- Holds the bearing at the driven end of a washing brush's roller, and fixes the roller endways.
- Datum: the inner face of the head's side plate. The plate is 8 mm thick, with a 42.1 mm hole and three 4.5 mm screw holes on a 51 mm circle. Round the hole it reaches 36 mm from the axis.
- Bearing: self-aligning, 15 x 35 x 14 mm. Its roller-side face lies 8 mm inside the datum.
- The roller's end turns 20 mm inside the datum.
- A sprocket's hub, 34 mm across, turns 3 mm outside the plate; beside it only low screw heads may stand out.
- The chain's peak pull loads the bearing with about 600 N across the axis.
- Wet, with grit; 400 a year.

Where the bearing has to sit, its middle is only 1 mm inside the plate's face. The 600 N therefore goes into the plate almost in its own plane and hardly tilts the carrier.

The carrier is turned from 6061 bar. A 62 mm flange, 14 mm thick, lies against the inner face and leaves 6 mm to the roller. A nose of 41.9 mm centres it in the plate and ends 0.2 mm short of the outer face, so it stays clear of the sprocket's hub.

The bearing goes in from the roller's side, into a 34.98 mm seat that grips its outer ring. A lip with a 30 mm bore stops it at the chain's end. A circlip in a 37 mm groove holds the other face, so the roller cannot wander.

Three M4 threads run right through the flange. The screws come from the chain side, so with the sprocket off they can be reached while the roller is in place.

The model, in CadQuery:

```python
"""Bearing carrier."""

import cadquery as cq

BEAM_Y = 722
CARRIER_Y, CARRIER_PILOT, CARRIER_BOLTS = 708, 42, 51  # roller bearing housing
CARRIER_D, CARRIER_NOSE, BRUSH_BEARING_Y, BORE_CLIP = 62, 7.8, 714, (37, 1.5)  # CLIP: DIN 472, groove and thickness
BEARINGS = {"2202": (15, 35, 14)}
SEAT = {number: outside / 2 - 0.01 for number, (_, outside, _) in BEARINGS.items()}  # radii: N7 bores

CARRIER_L, BRUSH_BEARING_Z, BRUSH_BEARING_W = BEAM_Y - CARRIER_Y, BRUSH_BEARING_Y - BEAM_Y, BEARINGS["2202"][2]
CARRIER_GROOVE = (BORE_CLIP[0], BRUSH_BEARING_Z - BORE_CLIP[1] - 0.1, BRUSH_BEARING_Z)

# flange and pilot
carrier = (
    cq.Workplane("XY")
    .circle(CARRIER_D / 2)
    .extrude(-CARRIER_L)
    .faces("<Z").edges().chamfer(1)
    .faces(">Z").edges().chamfer(0.3)
    .faces(">Z").workplane()
    .circle(CARRIER_PILOT / 2 - 0.05)
    .extrude(CARRIER_NOSE)
    .faces(">Z").edges().chamfer(0.5)
)

# bearing seat, open at the bottom, with a shoulder at the nose
carrier = (
    carrier
    .faces(">Z").workplane()
    .hole(2 * 15)
    .faces("<Z").workplane()
    .hole(2 * SEAT["2202"], CARRIER_L + BRUSH_BEARING_Z + BRUSH_BEARING_W)
    .faces("<Z").edges(cq.selectors.RadiusNthSelector(0)).chamfer(0.5)
)

# clip groove
d, z0, z1 = CARRIER_GROOVE
carrier = carrier.cut(cq.Workplane("XY", origin=(0, 0, z0)).circle(d / 2).extrude(z1 - z0))

# M4 threads, right through the flange
carrier = (
    carrier
    .copyWorkplane(cq.Workplane("XY"))
    .polarArray(CARRIER_BOLTS / 2, 60, 360, 3)
    .circle(4 / 2)
    .cutBlind(-CARRIER_L)
)

result = carrier
```
